- Shrouds an axial pump impeller under water and supports the outlet cover above it.
- Datum: the shaft's axis, on the motor housing's roof.
- Impeller: 75 mm across, from 25 to 47 mm above the roof, 2,800 rpm, lifting 16 m³/h.
- A lock nut round the shaft, 47 mm over its corners, reaches 11.5 mm above the roof.
- Two posts on the roof, at (36, 36) and (−36, −36), are 12 mm high with 3.3 mm holes.
- The casing's ceiling is 78 mm above the roof, with an 84 mm outlet. Cover screws of 3.5 mm come down at x = ±47.5 and reach 7.7 mm below the ceiling.
- Air caught under the ceiling must escape to the outlet as the machine sinks.
- Room: 58 mm each way along x.
- Chlorinated water, 6 to 35 °C.
- 20,000 a year.

Tip clearance and a free inlet decide this shape. The bore is 77.6 mm at its narrowest and opens slightly both ways for draft. Round the blades that leaves about 1.5 mm, enough for moulding error and shaft runout. The parting lies 61 mm above the roof, clear of the impeller.

The tube starts 22 mm above the roof. The ring-shaped inlet under it has π × 80 × 22 = 5,500 mm², more than the bore's 4,700 mm², so it does not throttle the pump. Two hollow feet reach down to the posts; a screwdriver enters them from above and the screw clamps a 3 mm floor.

Two bosses at the rim take the cover's screws. Two notches, 12 × 5 mm, let air from under the ceiling into the outlet. ABS is tough enough, and the part lies out of the sun. The wall is 3.2 mm at the parting and thins with the draft.

The part in build123d (millimetres):

```python
"""Impeller duct."""

from functools import cache
from math import acos, atan2, cos, hypot, pi, radians, sin, tan
from build123d import *

SLIM = 0.55  # degrees, on ribs, bores and long walls
SHUT_OFF = 3  # degrees, in windows where the mould's halves meet
RIB = 1.6
CLEAR_L = 4.6
PILOT_M = 2.8
BOSS_M = 7.4
PROFILE = [(107, 143, 55), (48.5, 234, 60), (-48.5, 234, 60), (-107, 143, 55)]  # the casing's outer outline, round circles (x, z, r)
TOP_Z = PROFILE[1][1] + PROFILE[1][2]
RIM = 3.5
HOOD_END = 122
HOOD_Z = TOP_Z - RIM
HOOD_WALL = 2.3
HOOD_CROWN = HOOD_WALL + HOOD_END * tan(radians(SLIM))  # the wall in the middle
GRILLE_SCREW_X = 47.5
DUCT_D, DUCT_BOTTOM, DUCT_PARTING, DUCT_FOOT = 77.6, 231, 270, 221
DUCT_TOP = HOOD_Z - HOOD_CROWN - 0.1
DUCT_POSTS = [(36, 36), (-36, -36)]
AIR_NOTCH_W, AIR_NOTCH_H = 12, 5
UP = (Align.CENTER, Align.CENTER, Align.MIN)
CUT = Mode.SUBTRACT


def lean(height, angle=SLIM):
    """How far a drafted wall moves in over its height."""
    return abs(height) * tan(radians(angle))


def wrap(circles, grow=0, z=0, plane=Plane.XY):
    """The sketch drawn taut, anticlockwise, round circles (x, y, r); a negative r is a hollow bend."""
    pairs = list(zip(circles, circles[1:] + circles[:1]))
    ways = [atan2(v - y, u - x) - acos(round((r - s) / hypot(u - x, v - y), 12)) for (x, y, r), (u, v, s) in pairs]
    on = lambda c, way: Vector(c[0] + (c[2] + grow) * cos(way), c[1] + (c[2] + grow) * sin(way))
    with BuildSketch(plane.offset(z)) as sketch:
        with BuildLine():
            for k, (here, there) in enumerate(pairs):
                turn = (ways[k] - ways[k - 1]) % (2 * pi) - 2 * pi * (here[2] < 0)
                ThreePointArc(on(here, ways[k - 1]), on(here, ways[k] - turn / 2), on(here, ways[k]))
                if (on(here, ways[k]) - on(there, ways[k])).length > 0.01:
                    Line(on(here, ways[k]), on(there, ways[k]))
        make_face()
    face = sketch.sketch.face()
    return face if face.normal_at().dot(plane.z_dir) > 0 else -face


def corners(x0, x1, y0, y1, r):
    """The four corner circles of a rounded rectangle, for wrap."""
    return [(x1 - r, y0 + r, r), (x1 - r, y1 - r, r), (x0 + r, y1 - r, r), (x0 + r, y0 + r, r)]


def oblong(x, y, r):
    """The same, centred, from its half sizes."""
    return corners(-x, x, -y, y, r)


def outline(points, plane=Plane.XZ):
    """A sketch of straight lines; on Plane.XZ its points are (radius, z), to revolve."""
    with BuildSketch(plane) as sketch:
        Polygon(*points, align=None)
    return sketch.sketch.face()


def draw(circles, root, tip, grow=0, draft=SLIM, mode=Mode.ADD):
    """Extrudes a wrapped sketch from z = root to z = tip; it narrows toward the tip."""
    return extrude(wrap(circles, grow, root), tip - root, taper=draft, mode=mode)


def rib(a, b, root, tip, thick=RIB, mode=Mode.ADD):
    """A drafted rib from point a to point b."""
    return draw([(*a, thick / 2), (*b, thick / 2)], root, tip, mode=mode)


def boss(d, root, tip, mode=Mode.ADD, draft=SLIM):
    """A round boss or core pin at the current locations, d across at its root."""
    r, small = d / 2, d / 2 - lean(tip - root, draft)
    with Locations((0, 0, min(root, tip))):
        if draft:
            Cone(*((r, small) if tip > root else (small, r)), abs(tip - root), align=UP, mode=mode)
        else:
            Cylinder(r, abs(tip - root), align=UP, mode=mode)


def hole(d, z0, z1):
    """A straight hole at the current locations."""
    boss(d, z0, z1, CUT, 0)


@cache
def make_duct():
    """It stands on the motor housing, shrouds the impeller, and takes the outlet cover's screws.
    The shaft's axis is the z axis, and the housing's roof lies at z = 209."""
    r, low, high = DUCT_D / 2, lean(DUCT_PARTING - DUCT_BOTTOM), lean(DUCT_TOP - DUCT_PARTING)
    with BuildPart() as part:
        revolve(outline([(r, DUCT_PARTING), (r + low, DUCT_BOTTOM + 1.2), (r + low + 1, DUCT_BOTTOM), (r + 3.2 - low, DUCT_BOTTOM), (r + 3.2, DUCT_PARTING),
                         (r + 3.2 - high, DUCT_TOP), (r + high, DUCT_TOP)]), Axis.Z)
        for x, y in DUCT_POSTS:
            rib((x * 0.8, y * 0.8), (x * 0.9, y * 0.9), DUCT_PARTING, DUCT_BOTTOM, 3)
        with Locations(*DUCT_POSTS):
            boss(15, DUCT_PARTING, DUCT_FOOT)
            boss(10.4, DUCT_PARTING, DUCT_FOOT + 3, CUT)
            hole(CLEAR_L, DUCT_FOOT, DUCT_FOOT + 3)
        for s in (1, -1):
            rib((s * (r + 2), 0), (s * (GRILLE_SCREW_X - 3), 0), DUCT_PARTING, DUCT_TOP, 2.6)
        with Locations((GRILLE_SCREW_X, 0), (-GRILLE_SCREW_X, 0)):
            boss(BOSS_M + 0.4, DUCT_PARTING, DUCT_TOP)
            hole(PILOT_M, DUCT_PARTING, DUCT_TOP)
        draw(oblong(AIR_NOTCH_W / 2, r + 5, 1), DUCT_TOP, DUCT_TOP - AIR_NOTCH_H, 0, SHUT_OFF, CUT)  # two notches let the air out of the hood as the robot sinks
    return part.part


result = make_duct()
```
